The user sets a fan's clockwork timer with this control. Distances are along the spindle, back from its outer end.

- Spindle: 6 mm, with a flat 1.5 mm from its axis over the last 10 mm. The timer's face is 16 mm back.
- Panel: crowned, with a 36 mm hole round the spindle. The hole's edge lies furthest back at the sides: outer face about 4.5 mm, inner face 7.6 mm, and 8.1 mm at 38 mm diameter. At the bottom of the hole the outer face comes forward to 0.5 mm.
- The control goes on the spindle first, and the timer is then mounted from behind the panel.
- It turns from −45° to 180° under about 0.3 Nm from the fingers, and must show its position against marks round the hole. Angles run clockwise, seen from the front, from the mark at the top; at 0° the spindle's flat faces right.
- Nobody should be able to pull it out from the front.
- Dry rooms; 300,000 a year.

Because the timer comes in from behind, the dial can be larger behind the panel than the hole. A 38 mm brim, 1.5 mm thick, sits about 0.4 mm behind the panel's inner face at the sides. The 35 mm body passes through the 36 mm hole, so a pull ends at the brim.

The dial is moulded in ABS, hollow, with 1.8 mm walls. A bar 12 mm wide and 29.5 mm long rises 8 mm above the disc for finger and thumb, and a groove 1 mm wide at one end of it is the pointer.

Inside, a 9 mm boss takes the spindle over 5 mm. The flat carries the torque. Three small crush ribs on the round side take up the tolerance, so the dial presses on firmly without a screw. Edges that the fingers meet are rounded to 2.5 mm.

The part in OpenSCAD (millimetres):

```openscad
/*
Dial. Z runs forward along the spindle, from 9 mm behind its outer end. At 0 degrees Y is up; the flat faces +X.

DIAL_Y and STEM_Y place this origin and the spindle's outer end, both from a plane 36 mm behind that end.
*/

$fn = 96;
eps = 0.01;

DRAFT = 0.6;
// a pressed seat: its interference, its length and how far its crush ribs reach into the spindle's outline
PRESS = 0.08;
GRIP = 5;
CRUSH = 0.15;
DIAL_D = 35;
DIAL_Y = 27;
// the brim behind the panel keeps the dial in
BRIM_D = 38;
BRIM_T = 1.5;
SPINDLE_D = 6;
SPINDLE_FLAT = 1.5;
STEM_Y = 36;
SLOPE = tan(DRAFT);

// A solid of revolution about Z through [radius, z] corners.
module turned(profile) {
    rotate_extrude() polygon(profile);
}

// A drafted boss or core pin, d across at its tip.
module boss(d, root, tip) {
    turned([[0, root], [d / 2 + SLOPE * abs(tip - root), root], [d / 2, tip], [0, tip]]);
}

// A cone from r0 at z0 to r1 at z1 with a filleted top edge; a straight skirt can lengthen its foot.
module rounded_cone(r0, r1, z0, z1, fillet, skirt = 0) {
    lean = atan((r0 - r1) / (z1 - z0));
    x = r1 - fillet * tan((90 - lean) / 2);
    steps = 24;
    turned([
        [0, z0 - skirt],
        [r0, z0 - skirt],
        if (skirt > 0) [r0, z0],
        for (i = [0:steps])
            let (a = lean + (90 - lean) * i / steps)
            [x + fillet * cos(a), z1 - fillet + fillet * sin(a)],
        [0, z1]
    ]);
}

module dial_body(inset = 0, skirt = 0) {
    r = DIAL_D / 2 - inset;
    h = 9 - inset;
    grip_l = DIAL_D - 5.5 - 2 * inset;
    grip_w = 12 - 2 * inset;

    rounded_cone(r, r - 0.25, 0, h, 2.5 - inset, skirt);
    hull()
        for (side = [-1, 1])
            translate([0, side * (grip_l - grip_w) / 2, 0])
                rounded_cone(grip_w / 2, grip_w / 2 - 8 * tan(6), h, h + 8, 2.5 - inset, eps);
}

// The timer's 6 mm spindle with its flat.
module spindle(z0, z1, tight = 0) {
    r = (SPINDLE_D - tight) / 2;
    flat = SPINDLE_FLAT - tight / 2;
    translate([0, 0, z0])
        linear_extrude(z1 - z0)
            difference() {
                circle(r);
                translate([flat, -r]) square(2 * r);
            }
}

module brim() {
    turned([
        [DIAL_D / 2 - 1.5, -1],
        [BRIM_D / 2, -1],
        [BRIM_D / 2 - 0.1, BRIM_T - 1],
        [DIAL_D / 2 - 1.8, BRIM_T - 1],
        [DIAL_D / 2 - 1.8, 0]
    ]);
}

module cavity() {
    difference() {
        dial_body(1.8, eps);
        boss(SPINDLE_D + 3, 16, STEM_Y - DIAL_Y - GRIP);
    }
}

module crush_ribs() {
    for (a = [120, 180, 240])
        rotate(a)
            translate([SPINDLE_D / 2 + 0.4 - CRUSH, 0, STEM_Y - DIAL_Y - GRIP + 1])
                cylinder(r = 0.4, h = GRIP - 1 + eps);
}

module pointer() {
    translate([0, 9, 17]) cube([1, 6, 0.8], center = true);
}

module dial() {
    difference() {
        union() {
            dial_body();
            brim();
        }
        cavity();
        spindle(0, STEM_Y - DIAL_Y, PRESS);
        boss(2.8, STEM_Y - DIAL_Y - eps, 15);
        pointer();
    }
    crush_ribs();
}

dial();
```
